A telescope's ring turns 2.5 mm above a fixed 5 mm deck, and four small supports between them keep it at that height. Each stands on the deck at 247 mm from the ring's centre, in a 5.2 mm hole that may be used; the ring's flat underside reaches out to radius 253, and screw heads 5.7 mm across and 1.7 mm high pass under it on radius 236.5. While following a star the ring creeps over the supports at 0.02 mm/s and must not stick and jump. Normally they share 6 N, but with a badly set rear pivot a single one could take 55 N. Dew is usual, and 200 are needed a year.

At 0.02 mm/s, sticking matters more than wear. PTFE starts to slide at almost the same force that keeps it sliding, and it needs no grease that dew could foul.

The shape is a button. Its head is 2.5 mm high to fill the gap and 10 mm across, so it covers radius 242 to 252: inside the ring's edge and 2.6 mm clear of the passing screw heads. A 0.5 mm chamfer keeps its rim from catching, leaving a 9 mm running face. If one glide took all 55 N, the pressure would be 55 / 64 = 0.9 MPa, which is harmless.

A 5 mm stem, 4.5 mm long, drops into the deck's hole and ends above the deck's far side. It needs no glue, which hardly sticks to PTFE, because the ring above keeps it in.

The button is turned from rod: the stem first, then the head is faced to height.

CAD program (CadQuery, mm):

```python
"""Ring glide. A PTFE button, z = 0 on the back deck; the ring keeps its stem in the deck."""

import cadquery as cq

EDGE = 0.4
LEAD_IN = 0.5
GLIDE = (10, 2.5)
GLIDE_STEM = (5, 4.5)

r, s, top, end = GLIDE[0] / 2, GLIDE_STEM[0] / 2, GLIDE[1], -GLIDE_STEM[1]

result = (
    cq.Workplane("XZ")
    .polyline([(0, end), (s - EDGE, end), (s, end + EDGE), (s, 0), (r, 0), (r, top - LEAD_IN), (r - LEAD_IN, top), (0, top)])
    .close()
    .revolve(360, (0, 0, 0), (0, 1, 0))
)
```
